When the battery door of a surveying instrument is opened, the pack must not slide out by itself. Yet it must still pull out by its tab, in gloves and without tools.

- The pack is 24 mm thick, 73 mm wide and 114 mm high, and weighs 0.35 kg.
- It stands upright in a plastic bay 20.5 mm deep, measured from the face it rests against. The space above the pack is 1 mm there, and 1.2 mm at the bay's mouth.
- Spring contacts push the pack outward with about 4 N.
- The bay is dry inside, from -20 to +50 °C.
- Allow for a pack change every working day.
- We build 2,000 instruments a year, with one pack each.

The gap above the pack is just over 1 mm, so a soft pad on the bay's roof can hold the pack by friction with no moving piece. I cut it from 1.5 mm foam sheet. In the gap it is squeezed by roughly a quarter, which also takes up differences between packs.

The pad is 12 mm deep and 30 mm wide. It starts 5 mm from the face the pack rests against and ends 3.5 mm inside the bay's mouth, so the pack's edge is already guided when it meets the foam. Corners of 2 mm radius are less likely to peel than sharp ones.

A steel-rule die cuts the outline in one stroke. The hold against the contacts' 4 N depends on the foam's grade and must be tested, cold and after wear.

CAD program (FreeCAD, mm):

```python
"""Battery grip. x counts from the instrument's middle: the face that the pack rests against lies at x = 72, and the bay's mouth at x = 92.5. The upper side, z = 1.5, is glued to the bay's roof."""

import FreeCAD as App
import Part
from FreeCAD import Vector


def rect(u0, u1, v0, v1, radius):
    """A rectangular face with rounded corners."""
    r = radius
    m = r * (1 - 0.5 ** 0.5)  # from the sides to the middle of a corner's arc
    edges = [
        Part.LineSegment(Vector(u0 + r, v0, 0), Vector(u1 - r, v0, 0)).toShape(),
        Part.Arc(Vector(u1 - r, v0, 0), Vector(u1 - m, v0 + m, 0), Vector(u1, v0 + r, 0)).toShape(),
        Part.LineSegment(Vector(u1, v0 + r, 0), Vector(u1, v1 - r, 0)).toShape(),
        Part.Arc(Vector(u1, v1 - r, 0), Vector(u1 - m, v1 - m, 0), Vector(u1 - r, v1, 0)).toShape(),
        Part.LineSegment(Vector(u1 - r, v1, 0), Vector(u0 + r, v1, 0)).toShape(),
        Part.Arc(Vector(u0 + r, v1, 0), Vector(u0 + m, v1 - m, 0), Vector(u0, v1 - r, 0)).toShape(),
        Part.LineSegment(Vector(u0, v1 - r, 0), Vector(u0, v0 + r, 0)).toShape(),
        Part.Arc(Vector(u0, v0 + r, 0), Vector(u0 + m, v0 + m, 0), Vector(u0 + r, v0, 0)).toShape(),
    ]
    return Part.Face(Part.Wire(edges))


BATTERY_GRIP, BATTERY_GRIP_T = rect(77, 89, -15, 15, 2), 1.5  # foam on the bay's roof, which keeps the pack in while the door is open

result = BATTERY_GRIP.extrude(Vector(0, 0, BATTERY_GRIP_T))
Part.show(result)
```
